- Sweeping surface of the front roller in a robot vacuum for hard floors and rugs.
- Goes over a rigid core: seven discs, 16 mm across and 28 mm apart, joined by thin ribs.
- The axis runs 14 mm above the floor, under a housing roof 14.6 mm above the axis. Room along the axis: 171 mm.
- A second roller, 28 mm across, turns the opposite way 29 mm behind.
- 1,300 rpm; 0.07 N m in use, 0.25 N m when jammed.
- Must not scratch wood, and should run quietly.
- 300,000 a year.

A surface that wipes wood at 1,300 rpm has to be soft, so the sheath is thermoplastic elastomer, injection moulded in one piece 170 mm long.

Six vanes, 1.3 mm thick, are moulded to a diameter of 27.1 mm, which gives 28 mm over the core's discs. At that size they just touch the floor, clear the roof by 0.6 mm and pass the other roller's tips by 1 mm. They stand 3.75 mm high on a tube moulded at 19.6 mm, so they can bend over grit.

The moulded diameter (`ROLLER_D`) is smaller because the core pushes the vanes out. As the bore opens from 14.8 to 16 mm, the tube grows from 19.6 to √(19.6² − 14.8² + 16²) = 20.5 mm, and the tips go out by the same 0.9 mm. Vanes moulded at 28 mm would reach 28.9 mm. They would press 0.5 mm into the floor, clear the roof by only 0.1 mm and pass the other roller by 0.5 mm, or by 0.1 mm if its sheath grew alike.

Between the discs only the thin ribs hold the sheath out. The tips there may stay near 27.1 mm, up to 0.45 mm short of a hard floor. Whether the roller still sweeps clean between the discs is to be tested.

The other roller's sheath is stretched in the same way, so its designer is asked to mould its vanes to 27.1 mm too. Moulded at 28 mm, they would leave 0.5 mm between the rollers instead of 1 mm.

Straight vanes would slap the floor six times a turn along their whole length. These twist by 50° from end to end. With 60° between vanes, some part of a vane is on the floor for 50 / 60 of each turn.

The bore is 14.8 mm and stretches 8% over the 16 mm core, so it holds by grip alone. Whether that grip carries a jam is to be tested. Twisted vanes are undercut in a two-part mould, but they are soft enough to strip. A mandrel forms the bore.

CAD program (build123d, mm):

```python
"""Front roller sheath."""

import math
from build123d import *

ROLLER_L = 170
ROLLER_D = 27.1  # as moulded; the core's discs stretch it to 28
VANES = 6
VANE_TWIST = 50
CORE_D = 16
SHEATH_BORE = 14.8
ADD = Mode.ADD
CUT = Mode.SUBTRACT
FRONT = Plane.XZ


def discs(d, *centres):
    with BuildSketch() as s:
        with Locations(*(centres or [(0, 0)])):
            Circle(d / 2)
    return s.sketch


def rect(x0, y0, x1, y1, r=0):
    with BuildSketch() as s:
        with Locations(((x0 + x1) / 2, (y0 + y1) / 2)):
            RectangleRounded(abs(x1 - x0), abs(y1 - y0), r) if r else Rectangle(abs(x1 - x0), abs(y1 - y0))
    return s.sketch


def prisms(sketches, start, end, draft=0.0, on=Plane.XY):
    """The sketches drawn out from start to end. They have their size at start; a positive draft thins them toward end."""
    start, end = (-start, -end) if on is FRONT else (start, end)
    way, solids = math.copysign(1, end - start), []
    for sketch in sketches if isinstance(sketches, list) else [sketches]:
        for face in sketch.faces():
            solid = Solid.extrude(face if face.normal_at().Z > 0 else -face, (0, 0, end - start))
            if draft:
                walls = [f for f in solid.faces() if abs(f.normal_at().Z) < 0.5]
                solid = solid.draft(walls, Plane(origin=(0, 0, 0), z_dir=(0, 0, way)), draft)
            solids.append(solid.moved(on.location * Pos(0, 0, start)))
    return solids


def pad(sketches, start, end, draft=0.0, on=Plane.XY, mode=ADD):
    add(prisms(sketches, start, end, draft, on), mode=mode)


def pocket(sketches, start, end, draft=0.0, on=Plane.XY):
    pad(sketches, start, end, draft, on, CUT)


def holes(d, centres, start, end, on=Plane.XY, draft=0.0):
    pocket(discs(d, *centres), start, end, draft, on)


def spun(sketch, at, angle):
    return sketch.moved(Pos(*at) * Rot(0, 0, angle))


hand = 1

with BuildPart() as p:
    section = discs(CORE_D + 3.6) + [spun(rect(CORE_D / 2, -0.65, ROLLER_D / 2 - 0.02, 0.65), (0, 0), 360 * k / VANES) for k in range(VANES)]
    add(Solid.extrude_linear_with_rotation(section.faces()[0].moved(Pos(0, 0, -ROLLER_L / 2)), (0, 0, 0), (0, 0, ROLLER_L), hand * VANE_TWIST))
    holes(SHEATH_BORE, [(0, 0)], -ROLLER_L / 2, ROLLER_L / 2)  # it is stretched over the core

result = p.part
```
